- The underside of a fan guard inside an autoclave's lid. It keeps fingers and loose wrapping off the fan and lets the fan draw air up from the load.
- Datum: the fan's upright axis. The fan is 123 mm across, and its blades end 8 mm above this part.
- A round band, 150 mm outside with a 1.2 mm wall, stands on its edge and is welded to it. The fan blows out through windows in that band.
- Three M4 screws from below, at radius 68 mm and 120° apart, hold the guard to the lid through spacer tubes 8 mm outside and 5 mm inside.
- Load: its own weight, the band's, and knocks from bottles or the basket.
- Steam at up to 135 °C, saline splashes, wiping with 70% ethanol.
- 300 a year.

Air has to pass and fingers must not, so the openings are long and narrow. Twelve radial slots, each 46 × 4 mm, run from radius 16 to 62 mm, out to the tips of the blades. Together they open about 2,170 mm². The narrowest bars, at the slots' inner ends, are still about 5.3 mm wide.

The slots are 4 mm wide because the fan is this close. For slots over 4 and up to 6 mm wide, ISO 13857 asks for 10 mm from the guard's outer face to the blades, and here there are 8 + 1.2 = 9.2 mm. Slots of 4.5 mm would open about 2,400 mm² but be 0.8 mm too near; for 4 mm, 2 mm is enough. The width is toleranced +0/−0.2 mm, so that no slot is cut over 4 mm.

The disc is 150 mm across, flush with the band, so the two meet at an outside corner that is easy to weld. At 1.2 mm it is as thick as the band, and both edges melt alike.

The three 4.5 mm screw holes sit midway between neighbouring slots, where the disc is whole. The spacers bear on solid metal there, and 4.75 mm is left outside each hole.

It is laser-cut flat from 316L sheet. Saline boils and splashes right below it, and 304 would pit sooner.

CAD program (build123d, mm):

```python
"""Guard face."""

from math import cos, radians, sin
from build123d import *

PANEL_T = 1.2
CLEAR = 4.5
GUARD_R = 75
GUARD_PCD = 136
CUT = Mode.SUBTRACT


def circle_of(d, count, start=0):
    return [(d / 2 * cos(radians(start + 360 * k / count)), d / 2 * sin(radians(start + 360 * k / count))) for k in range(count)]


def bore(places, d, depth):
    """Holes in the part being built, reaching depth to both sides of each place."""
    with Locations(*places):
        Cylinder(d / 2, 2 * depth, mode=CUT)


with BuildPart() as p:
    with BuildSketch():
        Circle(GUARD_R)
        with PolarLocations(39, 12):
            SlotOverall(46, 4, mode=CUT)  # 4 mm at most, to keep fingertips off the blades
    extrude(amount=-PANEL_T)
    bore(circle_of(GUARD_PCD, 3, 15), CLEAR, 2)

result = p.part
```
